- Track on which a cam's roller pulls back the jump foot of a toy car, and the edge from which the roller lets it go.
- Datum: cam axis for x, the roller's lower end for height. The pull is square to x.
- Roller: hardened steel, 6 mm across, 2.8 mm long, on a circle of 16.5 mm radius. It meets the track near x = 6, runs out to 16.5, and returns to leave just past x = 0.
- Load: rises to 96 N at the moment of release; about 10,000 releases. Greased.
- The part sits in an aluminium link, whose hook backs it from about x = -0.25 on; the end that the roller leaves stands free. The link's underside is at 0.4 mm and its bridge over the roller runs from 3.8 to 6.8 mm.
- Quantity: 100,000 a year.

The roller touches along 2.4 mm. At 96 N that is 40 N/mm, and on a 3 mm radius the contact pressure is 0.418 × √(40 × 205,000 / 3) = about 690 MPa. Bare die-cast aluminium would dent, so the track is a separate strip of hard 301 spring steel, 0.6 mm thick. Its last 0.75 mm, where the roller leaves, has no hook behind it: 96 N bends it there with 96 × 0.75 / (3.4 × 0.6² / 6) = about 350 MPa, and full-hard 301 yields at some 950 MPa.

It is flat, so one stroke of a press blanks it, and tumbling rounds the edge that the roller leaves. It runs from x = -1, which sets the release just past dead centre, to x = 18, 1.5 mm beyond the roller's throw. Its height of 3.4 mm fills the space up to the bridge.

Two dovetails on its upper edge, 1.8 mm high, reach into the bridge. The link is cast round them, so the plate needs no fastener.

The part in CadQuery (millimetres):

```python
"""Hook plate. The roller's track and the edge that it leaves; two dovetails key it in the link.
X counts from the cam's axis. The roller's lower end, the brief's zero for height, is at z = 4.9 here; the track faces +Y."""

import cadquery as cq

CAM_AT = (0, 17)
CAM_THROW = 16.5
CAM_Z = 2.2
CAM_T = 2.6
CAM_TOP = CAM_Z + CAM_T
ROLLER = (3.5, 6, 2.8)
HOOK_GAP = 1
HOOK_X = (-1, 18)
HOOK_PLATE_T = 0.6
HOOK_TABS = (4, 13)
HOOK_Y = CAM_AT[1] + CAM_THROW - ROLLER[1] / 2 - HOOK_GAP
LINK_Z = CAM_TOP + 0.5
BRIDGE_Z = 8.7
HOOK_PLATE = [(HOOK_X[0], LINK_Z), (HOOK_X[1], LINK_Z), (HOOK_X[1], BRIDGE_Z),
              *((x + u, BRIDGE_Z + v) for x in HOOK_TABS[::-1] for u, v in ((0.9, 0), (1.4, 1.8), (-1.4, 1.8), (-0.9, 0))), (HOOK_X[0], BRIDGE_Z)]

plate = (
    cq.Workplane("XZ", origin=(0, HOOK_Y, 0))
    .polyline(HOOK_PLATE)
    .close()
    .extrude(HOOK_PLATE_T)
    .edges("|Y")
    .fillet(HOOK_PLATE_T / 2)
)

result = plate
```
